At the tip of a boom, two 15 mm side plates reach down and back to hold the pin of a tilting cylinder, which loads each with up to 94 kN roughly along the boom. The far plate is held against bending sideways by a shelf; this part must do the same for the near one, on its outer face. Taking the wrist pin as datum, the cylinder's pin is 655 behind and 225 below. The near plate's lower edge is 240 below, and its rear edge above the tail is 450 behind. A guard post covers the face up to 168 behind, and the boom's box ends 30 below. One per vehicle, 12 a year, in the wet.

The load lies in the plane of the side plate, where the plate is strong. The danger is that the part below the boom's box leans sideways. Bending stiffness grows with the cube of thickness, so a flat plate laid on the face is enough, if it reaches up past the lower edge of the box: 15 + 10 = 25 is (25/15)³ = 4.6 times as stiff.

I laser cut it from 10 mm S355, the same steel as the plate it is welded to. It covers 240 x 250, from 200 to 440 behind the wrist pin and from 20 above it to 230 below. That is the root of the tail, just ahead of where the plate narrows, and the foot of the box's side above it.

The upper edge laps the side of the box by 50. If it covered the root of the tail alone, from 100 below the wrist pin, a strip 70 high under the box would stay 15 thick, and there a lean bends the plate most. Against a sideways push at the height of the cylinder's pin, 195 below the box, the plate would be only 195³ / (195³ - 125³ + 125³/4.6) = 1.3 times as stiff, not 4.6.

It stops 10 short of the lower edge and of the line of the rear edge, which leaves a ledge for a fillet weld all round and so seals the joint against water. At the front it clears the guard post by 32. The corners are rounded by 5 so that the weld can run on without a stop.

The model, in CadQuery:

```python
"""Tip doubler. Stiffens the root of the near ear of the pitch cylinder, as the valve shelf does the far one."""

import cadquery as cq

TIP_DOUBLER_T = 10
X0, X1, Y0, Y1 = 200, 440, -230, 20  # laps the side of the boom's box, which ends at -30
CORNER_RADIUS = 5

result = (
    cq.Workplane("XY")
    .center((X0 + X1) / 2, (Y0 + Y1) / 2)
    .rect(X1 - X0, Y1 - Y0)
    .extrude(TIP_DOUBLER_T)
    .edges("|Z")
    .fillet(CORNER_RADIUS)
)
```
